A speed knob on the painted side wall of a mill's head needs a scale. The knob is 17 mm across, turns through 270° and has its lower edge 1.3 mm off the wall. Under it, the potentiometer's nut, 11.6 mm over its corners, must clamp on bare metal. A 3 mm hole in the wall, 7.8 mm in front of the axis, should be hidden. The flat area ends at a groove 11.5 mm above the axis, at vents 20 mm in front and at the wall's rear edge 23 mm behind. Students' hands and dust will rub the scale daily. 2,000 a year.

The scale must fit under a knob, stay off the nut's clamping face and keep its marks under rubbing fingers.

I cut it from 0.8 mm polycarbonate sheet and stick it on. That leaves 0.5 mm below the knob. The laser cuts the outline and engraves the marks in the same setting, 0.3 mm deep, so they can't rub off as surface print would.

A 12.5 mm hole clears the nut's corners, so the nut bears on metal and not on plastic that creeps. The plate reaches 13 mm forward and so covers the small hole in the wall. Its height of 22.5 mm stops just under the groove.

Seven marks divide the 270° into steps of 45°, with the gap at the bottom. They run from 8.9 to 10.4 mm from the axis, just outside the knob's rim, where the knob doesn't cover them.

The sheet is black, so a bare groove in it hardly shows, and a fine one of 0.15 mm seen from 500 mm is only one minute of arc, the limit of a good eye. The marks are therefore 0.5 mm wide, which is 3.4 minutes, and filled with white paint, wiped off flush so that it lies in the grooves, out of the fingers' reach. The paint is a water-based acrylic, because solvents can craze polycarbonate.

The model, in CadQuery, shows the grooves without their paint:

```python
"""Dial plate. Self-adhesive."""

import cadquery as cq

TICK_W = 0.5  # the grooves are filled with white paint
TICK_DEPTH = 0.3
DIAL_FROM, DIAL_TO, DIAL_H, DIAL_T, DIAL_TICKS, DIAL_SWEEP, DIAL_TICK = -13, 20, 22.5, 0.8, 7, 270, (8.9, 10.4)
DIAL_HOLE = 12.5  # the potentiometer's nut bears on the metal inside it

dial = (
    cq.Workplane("XY")
    .center((DIAL_FROM + DIAL_TO) / 2, 0)
    .rect(DIAL_TO - DIAL_FROM, DIAL_H)
    .extrude(DIAL_T)
    .edges("|Z")
    .fillet(1.5)
    .faces(">Z")
    .workplane(origin=(0, 0, DIAL_T))
    .hole(DIAL_HOLE)
)

dial = (
    dial.faces(">Z")
    .workplane(origin=(0, 0, DIAL_T))
    .polarArray(sum(DIAL_TICK) / 2, 90 - DIAL_SWEEP / 2, DIAL_SWEEP, DIAL_TICKS)
    .rect(DIAL_TICK[1] - DIAL_TICK[0], TICK_W)
    .cutBlind(-TICK_DEPTH)
)

result = dial
```
